Design the floating bumper round the front of a 6.5 kg robot mower that runs at 0.35 m/s. Millimetres: x from the middle, y forward of the axle, z above ground.

- It hangs on four upright springs, 12 across, ending at z 62 at (±105,152) and (±78,256). An M6 screw enters each from below.
- It moves 6 back. The housing's floor lies at z 80, with pockets for the springs 28 wide and 31 long. Its nose reaches y 324 and its sides x ±155; the bumper must touch first.
- Wheels reach y 102.
- Two sensor arms sit on it at (±134,211), z 64, each with one 3.5 screw from below.
- Caps close the spring screws at z 40: a 15 bore, and a 2.9 screw 13 outward.

Grass must pass under the front, but feet must not. Sun, rain, knocks; 20,000 a year.

A bumper this long has to be light and stiff at once. It is a hollow U, 13 mm deep and 38 high, with walls of about 2.5 mm and cross ribs. It is open below, so the mould needs no slides. ASA stands sun and knocks.

The outline reaches y 334 and x ±160, ahead of the housing's nose by 10 mm, and the teeth stand out 4 further, to y 338. At full travel the outline still leads there by 4, and the teeth by 8. Its ends stop at y 113, which leaves the wheels free when it moves back.

Four ribbed brackets reach inward to the springs. Each ends in a sleeve round the spring, with a 3 mm floor at z 59 to 62 that the M6 screw clamps. Below it lies a bore for the screw's head and the cap.

In front the wall rises to z 60 to let grass in. Eight teeth, about 25 mm apart, hang down across that gap and comb the grass while keeping feet out. Two tabs carry the sensor arms.

The model, in CadQuery:

```python
"""Bumper."""

import math
import cadquery as cq

WALL = 3
THIN_CORNER_R = 1.2
ROOT_R = 0.7
PILOT = {2.2: 1.8, 2.9: 2.3, 3.5: 2.8, 4.2: 3.4, 4.8: 4}
CLEAR = {2.2: 2.6, 2.9: 3.4, 3: 3.4, 3.5: 4.1, 4: 4.5, 4.2: 4.9, 6: 6.6}
BUMPER = [(156, 90), (159, 125), (160, 160), (156.5, 200), (147, 241), (128, 279), (96, 310), (51, 329), (0, 334)]
BUMPER_LOW = 40
BUMPER_TOP = 78
BUMPER_W = 13
BUMPER_END = 113
COMB_Z = 60
COMB_Y = 300
TEETH = 8
BRACKETS = [((105, 152), (148, 134), (149, 172)), ((78, 256), (137, 244), (115, 282))]
POST_LOW = 62
SLEEVE_R = 9.5
SLEEVE_TOP = 85
POST_EAR = 13
ARM_AT = (134, 211)
ARM_Z = 64


def tan(degrees):
    return math.tan(math.radians(degrees))


def outline(points):
    """A flat polygon, ready to be raised."""
    return cq.Workplane("XY").polyline(points).close()


def raised(flat, z0, z1, draft=1.0):
    """The outline laid at z0 and drawn to z1, narrowing by the draft."""
    solid = flat.extrude(abs(z1 - z0), taper=draft)
    return (solid if z1 > z0 else solid.mirror("XY")).translate((0, 0, z0))


def cone(radius, z0, z1, at=(0, 0), draft=1.0):
    """A boss or core pin of that radius at z0, narrowing toward z1 by the draft."""
    height = abs(z1 - z0)
    return cq.Workplane(obj=cq.Solid.makeCone(
        radius, radius - height * tan(draft), height, cq.Vector(at[0], at[1], z0), cq.Vector(0, 0, z1 - z0)))


def pin(diameter, z0, z1, at=(0, 0)):
    return cq.Workplane("XY", origin=(at[0], at[1], z0)).circle(diameter / 2).extrude(z1 - z0)


def block(width, length, z0, z1, at=(0, 0), radius=0.0, draft=0.0):
    if radius:
        flat = cq.Workplane("XY").placeSketch(cq.Sketch().rect(width, length).vertices().fillet(radius))
    else:
        flat = cq.Workplane("XY").rect(width, length)
    return raised(flat, z0, z1, draft).translate((at[0], at[1], 0))


def rib(start, end, root, z0, z1, draft=0.6):
    a, b = cq.Vector(start), cq.Vector(end)
    side = (b - a).normalized().cross(cq.Vector(0, 0, root / 2))
    return raised(outline([a + side, b + side, b - side, a - side]), z0, z1, draft)


def rooted(half, height, draft):
    """Half the section of a boss that hangs so far under its floor; its rounded root runs out just under the floor's face."""
    foot = half + ROOT_R + 0.2
    points = [(0, 0.5), (0, -height), (half - height * tan(draft), -height), (half, 0.02), (foot, 0.02), (foot, 0.5)]
    section = cq.Wire.makePolygon([cq.Vector(*p) for p in points], close=True)
    return cq.Sketch().face(section).vertices(cq.NearestToPointSelector((half, 0, 0))).fillet(ROOT_R)


def boss(radius, floor, end, at=(0, 0), draft=1.0):
    """A hanging boss of that radius at its rounded root."""
    section = cq.Workplane("XZ").placeSketch(rooted(radius, floor - end, draft))
    return section.revolve(360, (0, 0, 0), (0, 1, 0)).translate((at[0], at[1], floor))


def creases(part, inside=True):
    """The part's sharp inside corners, or its sharp outside edges."""
    solid = part.val()

    def sharp(edge):
        faces, middle = edge.ancestors(solid, "Face").Faces(), edge.positionAt(0.5)
        a, b = faces[0].normalAt(middle), faces[-1].normalAt(middle)
        # Out along one face's normal and in along the other's there is material only at an inside corner
        return a.cross(b).Length > 0.2 and solid.isInside(middle + (a - b) * 0.05) == inside

    return part.edges().filter(sharp)


def level(*heights):
    """Picks the edges that lie flat at one of those heights."""
    return lambda edge: any(all(abs(edge.positionAt(t).z - z) < 0.01 for t in (0, 0.3, 0.7, 1)) for z in heights)


def not_level(*heights):
    """Picks all other edges."""
    return lambda edge: not level(*heights)(edge)


def blunt(solid, radius, bottom=False):
    """The solid with the edges round its top rounded, or those round its bottom."""
    return solid.faces("<Z" if bottom else ">Z").edges().fillet(radius)


def across(profile, x0, x1):
    """A side profile (y, z) drawn from x0 to x1."""
    return cq.Workplane("YZ", origin=(x0, 0, 0)).polyline(profile).close().extrude(x1 - x0)


def along(profile, y0, y1):
    """A rear profile (x, z) drawn from y0 to y1."""
    return cq.Workplane("XZ", origin=(0, y1, 0)).polyline(profile).close().extrude(y1 - y0)


def plan(half, inset, z):
    """The closed, symmetric curve through the points of its right half, so far inside them, at height z."""
    points = [cq.Vector(*p) for p in half + [(-x, y) for x, y in half[::-1] if x]]
    inward = [((b - p).normalized() + (p - a).normalized()).normalized().cross(cq.Vector(0, 0, -1))
              for a, p, b in zip(points[-1:] + points, points, points[1:] + points[:1])]
    steps = [0.0]
    for a, b in zip(points, points[1:] + points[:1]):
        steps.append(steps[-1] + (b - a).Length)
    curve = [p + n * inset + cq.Vector(0, 0, z) for p, n in zip(points, inward)]
    return cq.Wire.assembleEdges([cq.Edge.makeSpline(curve, periodic=True, parameters=steps)])


def walled(half, *levels):
    """The solid through that curve at each (inset, z)."""
    return cq.Workplane(obj=cq.Solid.makeLoft([plan(half, inset, z) for inset, z in levels], True))


def pilot(size, mouth, end, at=(0, 0)):
    """The tapered hole for a thread-forming screw."""
    return cone(PILOT[size] / 2 + 0.05, mouth, end, at, 0.6)


def bumper_body(outer, inner, top):
    """What lies between two insets of the bumper's outline, from its lower edge to top, with draft."""
    lean, loop = (top - BUMPER_LOW) * tan(1.8), [(0, 20), (100, 30), (146, 60)] + BUMPER
    levels = [(outer, BUMPER_LOW), (outer + lean, top)] if outer else [(0, BUMPER_LOW), (lean, top - 2.5), (lean + 0.8, top - 0.7), (lean + 2.5, top)]
    return walled(loop, *levels).cut(walled(loop, (inner, BUMPER_LOW), (inner - lean, top)))


def bumper_stations(count, first, last):
    """Frames along the bumper from its right end at even steps, from first to last, where 1 is the middle of the nose; x points outward."""
    curve = cq.Edge.makeSpline([cq.Vector(*p) for p in BUMPER + [(-x, y) for x, y in BUMPER[-2::-1]]])
    frames = []
    for k in range(count):
        t = (first + (last - first) * k / (count - 1)) / 2
        tangent = curve.tangentAt(t)
        frames.append(cq.Location(curve.positionAt(t), cq.Vector(0, 0, 1), math.degrees(math.atan2(tangent.y, tangent.x)) - 90))
    return frames


def placed(part, frames):
    """A copy of the part in each frame."""
    solid = part.solids().val()
    return cq.Workplane("XY").newObject([solid.moved(at) for at in frames])


def mirrored(parts):
    """The parts and their mirror images on the bumper's other side."""
    solids = [solid for part in parts for solid in part.solids().vals()]
    return cq.Workplane("XY").newObject(solids + [solid.mirror("YZ") for solid in solids])


def bracket_outline(post, a, b):
    """A bracket's four corners: two in the wall, and two beside the spring's sleeve."""
    p, a, b = cq.Vector(*post), cq.Vector(*a), cq.Vector(*b)
    side = (p - (a + b) * 0.5).normalized().cross(cq.Vector(0, 0, SLEEVE_R - 0.5))
    return [a, b, p + side, p - side]


def cap_ear(post, corner):
    """Where the screw of the spring's cap sits: its ear points along the bracket."""
    p = cq.Vector(*post)
    ear = p + ((corner[0] + corner[1]) * 0.5 - p).normalized() * POST_EAR
    return ear.x, ear.y


def comb_room():
    """What is left open under the bumper's toothed front."""
    return raised(outline([(-112, COMB_Y + 12), (-80, COMB_Y - 22), (80, COMB_Y - 22), (112, COMB_Y + 12), (112, 360), (-112, 360)]), BUMPER_LOW - 1, COMB_Z, 4)


def bracket_cells(post, corner, ear):
    """The room under a bracket, between its two webs, the spring's sleeve and the boss for the cap's screw."""
    (a, b, c, d), low, roof = corner, BUMPER_LOW, POST_LOW - 4.5
    cells = (
        raised(outline(corner).offset2D(-2.4, "intersection"), low - 0.01, roof)
        .cut(
            rib((a + b) * 0.5, cq.Vector(*post), 2, POST_LOW, low + 1)
            .add(rib((a + d) * 0.5 + (a - d) * 0.1, (b + c) * 0.5 + (b - c) * 0.1, 2, POST_LOW, low + 1))
            .add(cone(SLEEVE_R + 0.3, POST_LOW, low - 1, post))
        )
    )
    cells = creases(cells, False).filter(not_level(low - 0.01, low + 1)).fillet(1)
    return cells.cut(boss(3.1, roof, low - 1, ear, 0.6))


def ends(d):
    """The room in front of the bumper's two sloping ends, moved forward by d."""
    return across([(BUMPER_END + d, BUMPER_LOW), (BUMPER_END + 10 + d, BUMPER_TOP + 1), (400, BUMPER_TOP + 1), (400, BUMPER_LOW)], -200, 200)


low = BUMPER_LOW
brackets, sleeves, hollow = [], [], []
for post, a, b in BRACKETS:
    corner = bracket_outline(post, a, b)
    ear = cap_ear(post, corner)
    brackets += [raised(outline(corner), low, POST_LOW - 2)]
    sleeves += [cone(SLEEVE_R, SLEEVE_TOP, low, post, -0.6)]
    hollow += [bracket_cells(post, corner, ear), pilot(2.9, low - 1, POST_LOW - 4.5, ear)]
    # The spring's sleeve, and under its floor the room for the screw's head
    seat = blunt(cone(SLEEVE_R - 1.7, SLEEVE_TOP + 1, POST_LOW, post, 0.6), 1, bottom=True)
    head = blunt(cone(SLEEVE_R - 2, low - 1, POST_LOW - WALL, post), ROOT_R)
    hollow += [head.union(pin(CLEAR[6], POST_LOW - WALL - 1, POST_LOW + 1, post)).union(seat)]

# Tabs for the sensor arms
x, y = ARM_AT
tab = block(20, 15, low, ARM_Z, (x + 2.5, y), 1.5, 1)
hollow += [
    blunt(block(11.5, 10.4, low - 1, ARM_Z - 2.6, (x + 0.5, y), 1.7, 1), 1)
    .union(pin(CLEAR[3.5], ARM_Z - 4, ARM_Z + 1, ARM_AT))
]

# Ribs across the hollow section, and the teeth that comb the grass, each of which runs up into it
webs = placed(rib((-BUMPER_W, 0), (0, 0), 2, BUMPER_TOP, low + 3), bumper_stations(7, 0.17, 0.62))
stations = bumper_stations(TEETH, 0.745, 1.255)
slab = block(60, 3, BUMPER_TOP, low, draft=0.6)
blade = [(2 - BUMPER_W, COMB_Z + 2), (1.6 - BUMPER_W, COMB_Z), (2 - BUMPER_W, low + 2), (-4, low + 2), (1.5, low + 8), (4, COMB_Z), (-1.8, COMB_Z), (-1.9, COMB_Z + 2)]
fin = [(-2, COMB_Z), (4, COMB_Z), (3.4, BUMPER_TOP - 6), (-2.5, BUMPER_TOP - 1.5)]
tooth = (
    along(blade, -2, 2).intersect(slab)
    .union(along(fin, -2, 2).intersect(block(60, 2.6, COMB_Z, BUMPER_TOP, draft=1)))
)

channel = (
    bumper_body(2.5, BUMPER_W - 2.5, BUMPER_TOP - 2.5)
    .intersect(ends(2.6))
    .edges().filter(not_level(low)).fillet(THIN_CORNER_R)
    .cut(mirrored([webs]).add(placed(slab.intersect(block(60, 4, low + 3, BUMPER_TOP)), stations)))
)
channel = creases(channel, False).filter(not_level(low, low + 3)).fillet(ROOT_R)

bumper = bumper_body(0, BUMPER_W, BUMPER_TOP).intersect(ends(0))
# Its inner top edge, which lies under the housing
inner_edge = sorted(bumper.edges().filter(level(BUMPER_TOP)).vals(), key=lambda edge: edge.Length())[-2]
bumper = bumper.newObject([inner_edge]).fillet(THIN_CORNER_R + 2.5)
bumper = creases(bumper.union(mirrored(brackets))).fillet(THIN_CORNER_R)
bumper = creases(bumper.union(mirrored(sleeves))).filter(level(POST_LOW - 2)).fillet(1)
bumper = (
    bumper.union(mirrored([tab]))
    .cut(channel.add(comb_room()))
    .cut(mirrored(hollow))
    .union(placed(tooth, stations))
)

result = bumper
```
